A robot hand hangs on two short 6 mm pivots that lie in open half-round seats, one on each cheek of a fork. Each seat needs a closing piece that clamps the pivot yet comes off when the hand is lifted out.

Datum: the pivot's axis.
- The cheek is 7.2 mm wide along the axis and 18 mm long across it. Its top face is level with the axis.
- Two M2.5 threads point down into the cheek, 6 mm either side of the axis.
- A rubber cover stretches over the outer side, so no sharp edge there.

The worst upward pull is on the geared side: half of a 147 N hung load plus 219 N from the wrist gear, about 290 N, acting 3.5 mm inward of the cheek. Sideways load goes mainly into the cheek. Two per hand, 400 a year.

To clamp the pivot, the cap must never sit down on the cheek. Its underside therefore starts 0.2 mm above the axis, and the screws pull its 6 mm half-bore onto the pivot. Otherwise it matches the cheek's 7.2 × 18 mm top.

The screw heads sink 2.5 mm into 4.7 mm counterbores, and a 0.8 mm chamfer on the outer side's top and upright edges protects the rubber. A 1.2 mm chamfer would leave a knife edge only 0.05 mm wide beside each counterbore; this one leaves 0.45 mm. The fork's designer is asked for the same 0.8 mm on the cheek's outer upright edges, which would otherwise stand out below the cap's. The top is 5.3 mm above the axis, which leaves 2.3 mm over the bore.

The load acts beside the seat, so the pivot levers on the seat's outer end. The cap touches only the pivot, and its screws stand mid-width, 3.6 mm from that end, so they must hold 290 × 10.7/3.6 = 860 N, or 430 N a screw. The moment over the bore is 430 × 6 = 2,580 N·mm. Counting only the 6.4 mm of width inside the chamfer, the stress is 2,580 / (6.4 × 2.3²/6) = about 460 MPa, nearly 1.7 times the yield of 6061-T6, 276 MPa. In that alloy the cap would bend open at the peak load. So it is made of 17-4PH stainless steel, aged to H1025, which yields at about 1,000 MPa, more than twice the stress. That adds about 2 g a cap. The screws need a set torque, and the peak load a test. It is milled, deburred and passivated.

The model, in FreeCAD:

```python
"""Pivot cap, of 17-4PH stainless steel aged to H1025."""

import FreeCAD as App
import Part
from FreeCAD import Vector

THREAD = {1.6: (0.35, 1.25, 1.8, 0), 2: (0.4, 1.6, 2.2, 4.5), 2.5: (0.45, 2.05, 2.7, 5.6), 3: (0.5, 2.5, 3.4, 6.72), 4: (0.7, 3.3, 4.5, 0), 6: (1, 5, 6.6, 0)}
PIVOT_D = 6
CHEEK_X, CHEEK_HALF, CAP_H, CAP_GAP, CAP_SCREW_Y = (32.3, 39.5), 9, 5.3, 0.2, 6
CAP_EDGE = 0.8  # chamfer under the rubber cover; it stops 0.45 mm short of the counterbores
X, Y, Z = Vector(1, 0, 0), Vector(0, 1, 0), Vector(0, 0, 1)
FAR = 60


def prism(corners, way):
    """Extrudes the polygon through corners (x, y, z)."""
    spots = [Vector(*c) for c in corners]
    return Part.Face(Part.makePolygon(spots + spots[:1])).extrude(way)


def hole(at, along, d, depth):
    """A hole from a face."""
    return Part.makeCylinder(d / 2, depth, Vector(*at), along)


def clearance(at, along, d, depth):
    return hole(at, along, THREAD[d][2], depth)


half = (CHEEK_X[1] - CHEEK_X[0]) / 2
cap = Part.makeBox(2 * half, 2 * CHEEK_HALF, CAP_H - CAP_GAP, Vector(-half, -CHEEK_HALF, CAP_GAP))
ends = [e for e in cap.Edges
        if abs(e.CenterOfMass.z - CAP_H) < 1e-6 and abs(abs(e.CenterOfMass.y) - CHEEK_HALF) < 1e-6]
cap = cap.makeFillet(1, ends)

cap = cap.cut(prism([(half, -FAR, CAP_H - CAP_EDGE), (half, -FAR, CAP_H), (half - CAP_EDGE, -FAR, CAP_H)], Y * (2 * FAR)))
for s in (-1, 1):  # the outer side's upright edges
    cap = cap.cut(prism([(half, s * (CHEEK_HALF - CAP_EDGE), 0), (half, s * CHEEK_HALF, 0), (half - CAP_EDGE, s * CHEEK_HALF, 0)], Z * CAP_H))
cap = cap.cut(hole((-half, 0, 0), X, PIVOT_D, 2 * half))
for y in (-CAP_SCREW_Y, CAP_SCREW_Y):
    cap = cap.cut(clearance((0, y, 0), Z, 2.5, CAP_H))
    cap = cap.cut(hole((0, y, CAP_H), -Z, 4.7, 2.5))

result = cap.removeSplitter()
Part.show(result)
```
